An indicator lamp must be held at the right height above a circuit board until it is soldered, and stay there afterwards. The lamp has a flange 5.5 mm in diameter, its tip is 8 mm above the flange's seat, and that tip must end 16.5 mm above the board, within 0.5 mm. Two bare leads, 0.5 mm square and 2.54 mm apart, run straight down from the flange into the board and must not touch anything conductive. The nearest other lamp is 11.5 mm away, and the only load is light pressure from a flexible overlay. With four lamps on each board, 8,000 are used a year.

The height follows from the lamp: 16.5 - 8 = 8.5 mm. Only a plain insulating column is missing, and a length cut from extruded nylon tube gives that without a mould. PA6 keeps the bare leads apart from anything outside.

The tube is 5 mm outside, so when centred it stays under the 5.5 mm flange and carries it near its edge. The wall is 0.8 mm, which leaves a 3.4 mm bore. The outer corners of the leads lie 1.54 mm from the axis and the bore's radius is 1.7 mm, so both leads pass with 0.16 mm to spare. That small play also centres the tube along the row of leads. Across the row it can slide further, √(1.7² - 1.52²) - 0.25 = 0.51 mm either way, and its edge then stands 0.26 mm out from under the flange. The flange still rests on at least 0.54 mm of wall all round, so the height is kept.

The section is the same all along and both ends are square, so it fits either way up. The soldered leads trap it between lamp and board.

The part in CadQuery (millimetres):

```python
"""Lamp spacer."""

import cadquery as cq

SPACER_D, SPACER_WALL, SPACER_H = 5, 0.8, 8.5

result = (
    cq.Workplane("XY")
    .circle(SPACER_D / 2)
    .circle(SPACER_D / 2 - SPACER_WALL)
    .extrude(SPACER_H)
)
```
